Each cylinder of an indirect-injection diesel has a swirl chamber in the head. This part closes it from below and leaves a passage to the cylinder. Four an engine, 12,000 a year.

Zero is on the head's underside at the chamber's axis; z goes up into the head, y toward the cylinder's axis, 39 mm away.

- Seat in the iron head: 33 mm bore, 10 mm deep.
- Chamber above: 28 mm across, with a dome of 14 mm radius centred at z = 20.
- The cylinder is 98 mm across. Its copper sealing ring, 99 to 103 mm, crosses this part's lower face.
- The passage must aim at the middle of the piston and set the air spinning in the chamber.
- The part must not turn. The head has a 4 mm notch at x = 17.2, 6.5 mm deep.
- Burning gas on both sides.

Hot gas on both faces rules out plain steel, which would scale. I turn the insert from stainless 316. It expands more than the iron round it, so its 0.05 mm press fit tightens as it heats.

It is 10 mm high, the depth of the seat, because the sealing ring crosses its lower face and needs a flush surface. The upper side is hollowed to a 5 mm floor, which carries on the chamber's rounded shape.

The throat is a 10 mm hole at 45 degrees, leaving the lower face 6 mm toward the cylinder's axis. Extended upward, its centre line misses the dome's centre by (20 - 6) / √2 = 9.9 mm. The air therefore enters along the wall and spins.

The throat's direction matters, so a reamed hole in the side takes a 3 mm pin that stands in the head's notch. Both holes are drilled in a jig.

The part in CadQuery (millimetres):

```python
"""Chamber insert."""

import cadquery as cq

TIGHT = 0.05
PINCH = 0.02  # the hole is reamed so much under size, to grip the pin

CHAMBER_R = 14
INSERT_D = 33
CHAMBER_INSERT = [(0, 0), ((INSERT_D + TIGHT) / 2, 0), ((INSERT_D + TIGHT) / 2, 9.5), (INSERT_D / 2 - 0.5, 10), (CHAMBER_R, 10), (12.5, 7), (9, 5), (0, 5)]
INSERT_PIN = (INSERT_D / 2 - 4, 0, 4)  # its end stands in a notch of the head

drilled = cq.Workplane(cq.Plane(origin=(0, 10, -4), xDir=(1, 0, 0), normal=(0, -1, 1))).circle(10 / 2).extrude(18)
reamed = cq.Workplane("YZ", origin=INSERT_PIN).circle((3 - PINCH) / 2).extrude(4.5)

insert = (
    cq.Workplane("XZ")
    .polyline(CHAMBER_INSERT)
    .close()
    .revolve(360, (0, 0, 0), (0, 1, 0))
    .cut(drilled)
    .cut(reamed)
)

result = insert
```
